A robot's head turns on this piece. A small servo turns it, but the servo's shaft must not carry the head: a sideways fall tilts the neck with an estimated 8 N m.

Datum: the yaw axis is z. The servo's top face is at z 108. Its shaft, 8 mm with flats 5.9 mm apart, ends at z 111 and gives 0.5 N m at most. The bearing is a fixed deck of glass-filled nylon, from z 118 to 121, with a 26 mm bore. It comes in two halves that close from front and back, and thin to 2.7 mm where they meet. Under the deck, posts leave a radius of 18 mm free, but the frames that carry the deck stand at y ±17.3.

The neck's pedestal stands on top at z 124. It covers 20 × 21 mm, centred at y −3.5, with a 5 mm spigot on the axis, 1.6 long. Its four 2.2 mm tapping screws, at x ±4.7 and y −8.7 and 1.7, reach 7 mm down.

It turns 80° each way, dry and without grease. 5,000 a year.

Since the deck closes in halves, I can make a one-piece spool with a flange above and below it. The flanges take the tilt on the rim of the deck's bore: 8 N m across 26 mm is about 310 N. Both are about 34 mm across and overlap the deck by 4 mm.

Acetal runs dry on glass-filled nylon. The hub is 25.6 mm, which leaves 0.2 mm a side, and the groove is 0.15 mm taller than the deck at its thickest and 0.45 mm at the seam, so it turns freely. The groove's faces slope 3° to release the two slides that form them.

A stem hangs down to z 108.5, with a slot that is tight on the shaft's flats, by 0.1 mm at its top and 0.05 mm at its mouth. It grips only 2.5 mm of shaft, and at full torque the flats see about 40 MPa, so I want that tested. The stem clears the shaft's end, and so puts no weight on it.

Underneath, the spool is cored to a 2.5 mm wall, with four bosses for the pedestal's screws.

CAD program (CadQuery, mm):

```python
"""Neck collar. Of acetal, which runs dry on the frames. Its stem is pressed on the flats of the yaw shaft, and stays clear of the shaft's end."""

import math
import cadquery as cq

DRAFT = 1  # degrees
BORE_DRAFT = 0.6
GRIP_DRAFT = 0.5  # of faces that wedge onto a servo
LEAD_IN = 0.4
FIT = 0.1  # between pieces that locate each other
PILOT = 1.75
BOSS = 4.6
SMALL_W = 24
SMALL_SHAFT_END = 15
SMALL_SHAFT_D, SMALL_FLATS = 8, 5.9
YAW_SERVO_Z = 96
DECK_TOP = 121
DECK_T = 3
NECK_SEAT, COLLAR_D, COLLAR_T = 124, 34, 2.5
HUB_D = 25.6
GROOVE_DRAFT = 3
STEM_D = 11.6
NECK_SPIGOT = 5
GROOVE_PLAY = 0.15  # under the deck, so that the collar turns freely
STEM_GRIP = 0.1  # by which the stem is tight across the shaft's flats
COLLAR_SCREWS = [(x, y) for x in (-4.7, 4.7) for y in (-8.7, 1.7)]


def slope(length, draft=DRAFT):
    return abs(length) * math.tan(math.radians(draft))


def peg(d, start, end, draft=BORE_DRAFT):
    """A round post or hole, d across at start, narrowing by the draft toward end."""
    return cq.Solid.makeCone(
        d / 2,
        d / 2 - slope(end - start, draft),
        abs(end - start),
        cq.Vector(0, 0, start),
        cq.Vector(0, 0, math.copysign(1, end - start)),
    )


def pegs(places, d, start, end, draft=BORE_DRAFT):
    post = peg(d, start, end, draft)
    return cq.Workplane("XY").pushPoints(places).eachpoint(lambda loc: post.moved(loc))


COLLAR_FOOT, GROOVE_LOW, GROOVE_HIGH = YAW_SERVO_Z + SMALL_W / 2 + 0.5, DECK_TOP - DECK_T - GROOVE_PLAY, DECK_TOP
COLLAR_UNDER = GROOVE_LOW - COLLAR_T


def collar_skin():
    """The faces of its groove are flat cones, which leave a slide and bear on the rim of the deck's bore."""
    hub, rim = HUB_D / 2, COLLAR_D / 2
    flare = slope(rim - hub, GROOVE_DRAFT)
    low_lip, high_lip = GROOVE_LOW - flare, GROOVE_HIGH + flare

    def at(z):
        return (rim - slope(NECK_SEAT - z), z)

    return (
        cq.Workplane("XZ")
        .polyline([
            (0, COLLAR_UNDER), at(COLLAR_UNDER), at(low_lip), (hub, GROOVE_LOW),
            (hub, GROOVE_HIGH), at(high_lip), at(NECK_SEAT), (0, NECK_SEAT),
        ])
        .close()
        .revolve(360, (0, 0), (0, 1))
        .edges(cq.selectors.NearestToPointSelector((0, 0, low_lip)))
        .fillet(0.3)
        .edges(cq.selectors.NearestToPointSelector((0, 0, high_lip)))
        .fillet(0.3)
    )


roof, shaft_end = NECK_SEAT - COLLAR_T, YAW_SERVO_Z + SMALL_SHAFT_END
socket_top = shaft_end + 0.3
spread = 2 * slope(socket_top - COLLAR_FOOT, GRIP_DRAFT)

flats = (
    cq.Workplane("XY", origin=(0, 0, COLLAR_FOOT))
    .rect(STEM_D + spread, SMALL_FLATS - STEM_GRIP + spread)
    .workplane(offset=socket_top - COLLAR_FOOT)
    .rect(STEM_D, SMALL_FLATS - STEM_GRIP)
    .loft(ruled=True)
)
socket = (
    cq.Workplane(obj=peg(SMALL_SHAFT_D + FIT, COLLAR_FOOT, socket_top))
    .union(peg(SMALL_SHAFT_D + FIT + 2 * LEAD_IN, COLLAR_FOOT, COLLAR_FOOT + 2 * LEAD_IN, 45))
    .intersect(flats)
)

collar = (
    collar_skin()
    .cut(peg(HUB_D - 2 * COLLAR_T, COLLAR_UNDER, roof, DRAFT))
    .union(peg(STEM_D + 0.3, roof, COLLAR_FOOT))
    .union(pegs(COLLAR_SCREWS, BOSS + 0.2, roof, COLLAR_UNDER))
    .cut(socket)
    .cut(peg(NECK_SPIGOT + FIT, NECK_SEAT, shaft_end + COLLAR_T))
    .cut(pegs(COLLAR_SCREWS, PILOT + 0.05, NECK_SEAT, COLLAR_UNDER + 1))
)

result = collar
```
